In a hand-worked ultra-high-vacuum gate valve, this lower half of the case keeps out the atmosphere (0.101 N/mm²) and is the track for a carriage that rolls 113 mm on four 24 mm wheels, each pressing down with 0.6 kN, while side wheels measuring 142.2 mm across guide it. From the port's axis, the gate's rollers push with 1.1 kN on an end wall 60 mm away, and in the opposite direction the case ends at 203 mm, 5 mm deep in a flange socket of 152.5 x 33.1 mm with 2.1 mm corner radii; a port flange 152.4 mm across lies underneath, its 118 mm spigot, 4 mm long, ending flush with the track, and a flat 4 mm lid closes the top to make 33 mm in all. Twenty a year are needed, to be baked at 150 °C.

Floor, guiding walls and end wall must be true to each other, so I mill them in one set-up from 304L plate. At 20 a year that needs no tooling.

The room is 142.4 mm wide, which leaves the side wheels 0.1 mm on each side, and 25 mm high for the 24 mm wheels. The floor is 4 mm thick, so the port's spigot ends level with it and the wheels cross the joint without a step. Air stresses it to about 0.101 x 142.4² / (2 x 4²) = 64 MPa. The side walls are 5 mm; the end wall, which takes the gate's 1.1 kN, is 8 mm.

The tray is vacuum brazed to lid and flanges, because weld seams would pull the tracks out of line. For that its rim is ground flat and its port hole is 118.1 mm, 0.1 over the spigot. Bevels of 2 mm along the lower edges clear the rounded corners of the flange socket.

The model, in build123d:

```python
"""Left case tray."""

from build123d import *

LEFT, RIGHT = SIDES = (0, 1)
BRAZE_PLAY = 0.1
CASE_W, CASE_H, CASE_PLATE_T, CASE_SIDE_T, CASE_END_T, CASE_BEVEL = 152.4, 33, 4, 5, 8, 2
ROOM_W = CASE_W - 2 * CASE_SIDE_T
ROOM_END = 60
SEAT_D = 118
ROOM_R = 5.2
SOCKET_DEPTH = 5
BONNET_Y = -224
BODY_FLANGE_T = (26, 11)


def rounds(d, start, end, at=((0, 0),), plane=Plane.XY, mode=Mode.ADD):
    """Round bosses along the plane's normal."""
    with BuildSketch(plane.offset(start)) as sketch:
        with Locations(*at):
            Circle(d / 2)
    extrude(sketch.sketch, end - start, dir=plane.z_dir, mode=mode)


def holes(d, start, end, at=((0, 0),), plane=Plane.XY):
    rounds(d, start, end, at, plane, Mode.SUBTRACT)


def pads(w, h, start, end, r=0, at=((0, 0),), plane=Plane.XY, mode=Mode.ADD):
    """Rectangular pads along the plane's normal, with corner radius r."""
    with BuildSketch(plane.offset(start)) as sketch:
        with Locations(*at):
            if not r:
                Rectangle(w, h)
            elif 2 * r < min(w, h):
                RectangleRounded(w, h, r)
            else:
                SlotOverall(max(w, h), min(w, h), rotation=90 * (h > w))
    extrude(sketch.sketch, end - start, dir=plane.z_dir, mode=mode)


def pockets(w, h, start, end, r=0, at=((0, 0),), plane=Plane.XY):
    pads(w, h, start, end, r, at, plane, Mode.SUBTRACT)


CASE_START, CASE_END = [BONNET_Y + t - SOCKET_DEPTH for t in BODY_FLANGE_T], ROOM_END + CASE_END_T
side = LEFT
height = CASE_H - CASE_PLATE_T

start = CASE_START[side]
with BuildPart() as part:
    pads(CASE_W, CASE_END - start, 0, height, at=[(0, (CASE_END + start) / 2)])
    chamfer(part.edges().filter_by(Axis.Y).group_by(Axis.Z)[0], CASE_BEVEL)
    holes(SEAT_D + BRAZE_PLAY, 0, CASE_PLATE_T)
    if height > CASE_PLATE_T:
        pockets(ROOM_W, 2 * (ROOM_END - start), CASE_PLATE_T, height, ROOM_R, [(0, start)])

result = part.part
```
